Keys go on and come off this part by hand, without tools, and it keeps them on a small swivelling clasp.

- Size: the 25 mm (1 inch) trade size, measured outside, because the display cards are made for it.
- Keys: flat, with holes from 4 mm upward; they must slide all the way round.
- Clasp's loop: 7.6 mm along the pull from its inner end face to the bar, of which the head of the swivel's stem takes up to 1.7 mm, leaving 5.9 mm clear; about 7.8 mm wide, its bar 1.4 mm by 1.7 mm. The part passes through it and must run round freely.
- Pull: 50 N between the loop and the keys, with no lasting bend.
- Carried in pockets and bags, so no burrs; sweat and rain; brass-toned finish.
- Quantity: 200,000 a year.

The smallest key hole sets the wire. Two stacked turns of 1.6 mm measure 3.2 mm, leaving 0.8 mm in a 4 mm hole; 2 mm wire would fill it. The same stack runs freely in the loop's 5.9 mm.

It is spring steel wire, coiled to 25.4 mm outside, tumbled to take off burrs, then plated, baked and lacquered. There are nearly two turns. A crossover spread over 44° carries the wire from the lower level to the upper, so both turns lie flat and a key passes the step easily.

At 50 N each turn carries about 25 N. Counted as an open hook, it bends under 25 × 11.9 = 298 N mm, about 740 MPa, which hardened spring steel bears.

The turns lie 0.02 mm apart, so they do not pinch at rest; the wire's stiffness alone keeps the keys on.

The model, in OpenSCAD:

```openscad
// Split ring.

$fn = 96;

RING_D = 25.4;
RING_WIRE = 1.6;
CROSSOVER = 44;
RING_R = (RING_D - RING_WIRE) / 2;
RING_RISE = RING_WIRE + 0.02;

function polar(r, angle, z = 0) = [r * cos(angle), r * sin(angle), z];

// An arc is [start, tangent at the start, direction to the centre, radius, angle].
// Lower turn, crossover in two arcs, upper turn; the crossover's middle lies on +x.
function ring_path() =
    let (
        half = CROSSOVER / 2,
        z = RING_RISE / 2,
        turn = 360 - CROSSOVER,
        // both arcs have tangents of one length, and meet halfway between the tangents' ends
        s = sin(half),
        c = cos(half),
        t = (sqrt(pow(RING_R * s * c, 2) + s * s * (pow(RING_R * s, 2) + z * z)) - RING_R * s * c) / (s * s),
        middle = [RING_R * c + t * s, 0, 0],
        leave = [s, c, 0],
        climb = [0, RING_R * s - t * c, z] / t,
        arrive = [-s, c, 0],
        bend = acos(leave * climb),
        bend_r = t / tan(bend / 2)
    )
    [
        [polar(RING_R, half, -z), arrive, polar(-1, half), RING_R, turn],
        [polar(RING_R, -half, -z), leave, (climb - leave * cos(bend)) / sin(bend), bend_r, bend],
        [middle, climb, (arrive - climb * cos(bend)) / sin(bend), bend_r, bend],
        [polar(RING_R, half, z), arrive, polar(-1, half), RING_R, turn]
    ];

// Point and tangent at an angle along an arc
function station(arc, a) = [
    arc[0] + arc[3] * (sin(a) * arc[1] + (1 - cos(a)) * arc[2]),
    cos(a) * arc[1] + sin(a) * arc[2]
];

// Circle of the wire, square to the path
function wire_section(at, r) =
    let (
        across = cross(at[1], [0, 0, 1]),
        side = across / norm(across),
        up = cross(side, at[1])
    )
    [for (j = [0 : $fn - 1]) at[0] + r * (cos(360 * j / $fn) * side + sin(360 * j / $fn) * up)];

module sweep_wire(path, d) {
    n = $fn;
    last = len(path) - 1;
    points = [for (at = path) each wire_section(at, d / 2)];
    sides = [
        for (i = [0 : last - 1], j = [0 : n - 1])
            let (
                k = (j + 1) % n,
                p = i * n,
                q = p + n
            )
            each [[p + j, p + k, q + k], [p + j, q + k, q + j]]
    ];
    start = [for (j = [0 : n - 1]) n - 1 - j];
    end = [for (j = [0 : n - 1]) last * n + j];
    polyhedron(points = points, faces = concat([start], sides, [end]), convexity = 6);
}

arcs = ring_path();
path = [
    for (k = [0 : len(arcs) - 1])
        let (steps = ceil($fn * arcs[k][4] / 360))
        for (i = [(k == 0 ? 0 : 1) : steps])
            station(arcs[k], arcs[k][4] * i / steps)
];

sweep_wire(path, RING_WIRE);
```
